Two video antennas stick out behind a small quadcopter and get hit whenever it backs into something. This piece carries them between the frame's two tail posts.

Heights are from the ground, y runs aft from the frame's centre, millimetres.
- Posts: 5 across, at x = ±12.2, y = 61, from 5.5 to 30.5 high, with a plate at each end. The upper plate has a notch between them, 17.2 wide and open aft from y = 54. The lower plate's bumper runs aft to y = 85.7, its top 5.5 high.
- Upper antenna: rises at 45°, its axis 23 high at the posts, its tip 44.5 out along the axis.
- Lower antenna: falls at 5°, 13 high at the posts, tip 46 out.
- Each cap is 11.8 across and 15 long, then narrows over 3.5 to a 4.6 stem. The lower place must also hold a bare 4.6 dipole.
- The leads' 3.6 plugs pass through forwards.
- Foam beside each post starts 3 from its axis and gives about 1.
- 50 N sideways on either cap. 2,000 a year.

TPU lets the antennas bend aside in a knock and doesn't screen them. One moulding joins two post sleeves, a web and two octagonal holders.

The sleeves are bored 4.8 mm for the 5 mm posts, so they hold by their own grip. At 24.5 mm high they leave the upper plate bearing on the posts. Their 7.8 mm outside presses about 1 mm into the foam.

Each cup narrows to 11.6 mm at its bottom, where it grips the cap. The stem bore tapers from 4.6 to 3.9 mm, so it grips the dipole and passes the plug. The upper cup's top three faces run on as a hood to 1.5 mm from the antenna's tip. The stems thicken towards the web: at 9.4 mm across flats, 50 N × 29.5 mm / 86 mm³ = 17 MPa.

The 7.8 mm web has two pockets cored from below. The mould parts in the middle plane, with three slides for the bores and pockets. The web is as deep as the sleeves so that the part releases: behind a 6.5 mm web they would stand out 1.3 mm and trap the steel between them. Front and back lean 0.6° from the middle plane. At the posts that takes 0.13 mm off each side of web and sleeves alike, so they stay flush, and leaves the sleeves 1.37 mm of wall there.

The model, in CadQuery:

```python
"""Tail block."""

from math import cos, radians, sin, tan
import cadquery as cq

PLATE = 2
POST_H = 25
SKID = 3.5  # bumper floor under the bottom plate
DECK = SKID + PLATE
LEAD = 0.3  # lead-in chamfers
GRIP = 0.1  # a side, by which TPU is tight on what it holds
DRAFT = 0.6
TAIL_POST = (12.2, 61)
POST_D = 5
SLEEVE_D, SLEEVE_BORE = 7.8, POST_D - 2 * GRIP
SLEEVE_H = POST_H - 0.5  # so that the top plate bears on the posts and not on the sleeves
CORNER_R = 1.2
BLOCK_WEB, BLOCK_WALL = SLEEVE_D, 1.5  # a thinner web would leave the mould's steel trapped between the sleeves
BLOCK_POCKET = (6, 4.6)  # cored from below on each side of the holders: x, wide
ANTENNAS = [(23, 45, 44.5, 4.5), (13, -5, 46, 1.5)]  # height at the tail posts, angle, reach of a cap's tip, how far behind that the cup ends
HOLDER_STEM, HOLDER_CUP = 8.4, 14.2  # octagons, across flats
HOLDER_ROOT = [(-17, 11), (1, 11), (3.5, 10.2), (9, 9.4)]  # the blend into the web: distance from the posts, across flats
HOOD_END = 1.5  # from the antenna's tip: the cup's three upper faces run on to here
LUG = (3.5, 0.7, 6)  # on top of each cup: wide, high, long
CUP_SHOULDER, CUP_FLOOR, CUP_EDGE = 3.5, 1, 0.3
ANTENNA_D = 11.8
ANTENNA_HEAD = 15
ANTENNA_STEM = 4.6


def polar(r, angle):
    return r * cos(radians(angle)), r * sin(radians(angle))


def pair(x, y):
    return [(-x, y), (x, y)]


BLOCK_FRONT = TAIL_POST[1] - SLEEVE_D / 2


def lean(depth, angle=DRAFT):
    """How far a drafted wall of that depth leans."""
    return depth * tan(radians(angle))


def antenna_plane(height, angle, reach):
    """At the antenna's tip: z points outward along it, y downward."""
    way = cq.Vector(0, *polar(1, angle))
    return cq.Plane(cq.Vector(0, TAIL_POST[1], height) + way * reach, xDir=(1, 0, 0), normal=way)


def octagon(plane, at, flats):
    """An octagon with flats to the sides, at that height over the plane."""
    r = flats / 2 / cos(radians(22.5))
    return cq.Wire.makePolygon([plane.toWorldCoords((*polar(r, 22.5 + 45 * i), at)) for i in range(8)], close=True)


def holder_bore(height, angle, reach, out=0):
    """The room in an antenna holder, from `out` beyond the cap's tip to the block's front. It grips cap and stem, and lets the plug pass."""
    tip = antenna_plane(height, angle, reach)
    seat, neck = -ANTENNA_HEAD, -ANTENNA_HEAD - CUP_SHOULDER
    end = -reach - (SLEEVE_D / 2 + LEAD) / cos(radians(angle)) - ANTENNA_STEM / 2 * abs(tan(radians(angle)))
    cup, stem = ANTENNA_D / 2 - GRIP, ANTENNA_STEM / 2
    mouth = cup + lean(ANTENNA_HEAD)
    return (
        cq.Workplane(cq.Plane(tip.origin, xDir=tip.xDir, normal=tip.yDir * -1))
        .polyline([(0, out), (0, end), (stem - lean(neck - end), end), (stem, neck), (cup, seat), (mouth, -HOOD_END - LEAD),
                   (mouth + LEAD, -HOOD_END), (mouth + LEAD, out)])
        .close()
        .revolve(360, (0, 0, 0), (0, 1, 0))
    )


def tail_block_body():
    """Two sleeves and a web, with a holder for each antenna, before they are cored. Front, back, top and bottom of the sleeves and web lean away from the middle plane."""
    post_x, post_y = TAIL_POST
    seat, neck = -ANTENNA_HEAD, -ANTENNA_HEAD - CUP_SHOULDER
    drafted = (
        cq.Workplane("YZ")
        .center(post_y, DECK + SLEEVE_H / 2)
        .rect(BLOCK_WEB, SLEEVE_H)
        .extrude(post_x + SLEEVE_D, both=True, taper=DRAFT)
    )
    base = (
        cq.Workplane("XY", origin=(0, post_y, DECK))
        .slot2D(2 * post_x + SLEEVE_D, SLEEVE_D)
        .extrude(SLEEVE_H)
        .intersect(drafted)
    )

    block = cq.Workplane("XY")
    for height, angle, reach, proud in ANTENNAS:
        tip = antenna_plane(height, angle, reach)
        sections = [*[(out - reach, flats) for out, flats in HOLDER_ROOT], (neck - CUP_FLOOR, HOLDER_STEM), (seat - CUP_FLOOR, HOLDER_CUP),
                    (-HOOD_END - 3 * CUP_EDGE, HOLDER_CUP), (-HOOD_END, HOLDER_CUP - CUP_EDGE)]
        holder = cq.Solid.makeLoft([octagon(tip, at, flats) for at, flats in sections], True)
        lug = (
            cq.Workplane(tip)
            .workplane(offset=-HOOD_END - 3 * CUP_EDGE - LUG[2])
            .center(0, -HOLDER_CUP / 2)
            .box(LUG[0], 2 * LUG[1], LUG[2], centered=(True, True, False))
        )
        opening = (
            cq.Workplane(tip)
            .workplane(offset=-proud)
            .center(0, -HOLDER_CUP / 4)
            .box(2 * HOLDER_CUP, HOLDER_CUP, proud, centered=(True, False, False))
        )
        block = block.union(cq.Workplane(obj=holder)).union(lug).cut(opening)

    behind_front = cq.Workplane("XY", origin=(0, BLOCK_FRONT + LEAD, 0)).box(100, 100, 200, centered=(True, False, True))
    return block.intersect(behind_front).union(base)


def block_pins():
    """What is cored from under the tail block: the sleeves' bores with their lead-ins, and two pockets in the web."""
    bore, (pocket_x, wide) = SLEEVE_BORE / 2, BLOCK_POCKET
    pin = (
        cq.Workplane("XZ")
        .polyline([(0, -LEAD), (bore + 3 * LEAD, -LEAD), (bore, 2 * LEAD), (bore, POST_H), (0, POST_H)])
        .close()
        .revolve(360, (0, 0, 0), (0, 1, 0))
    )
    high = SLEEVE_H - BLOCK_WALL
    inset = lean(high)
    mouth = cq.Sketch().rect(wide, BLOCK_WEB - 2 * BLOCK_WALL).vertices().fillet(CORNER_R)
    top = cq.Sketch().rect(wide - 2 * inset, BLOCK_WEB - 2 * (BLOCK_WALL + inset)).vertices().fillet(CORNER_R - inset)
    pocket = cq.Workplane("XY").placeSketch(mouth, top.moved(cq.Location(cq.Vector(0, 0, high)))).loft(ruled=True)

    pins = cq.Workplane("XY")
    for x, y in pair(*TAIL_POST):
        pins = pins.union(pin.translate((x, y, DECK)))
    for x, y in pair(pocket_x, BLOCK_FRONT + BLOCK_WEB / 2):
        pins = pins.union(pocket.translate((x, y, DECK - LEAD)))
    return pins


block = tail_block_body()
for holder in ANTENNAS:
    block = block.cut(holder_bore(*holder[:3]))

result = block.cut(block_pins())
```
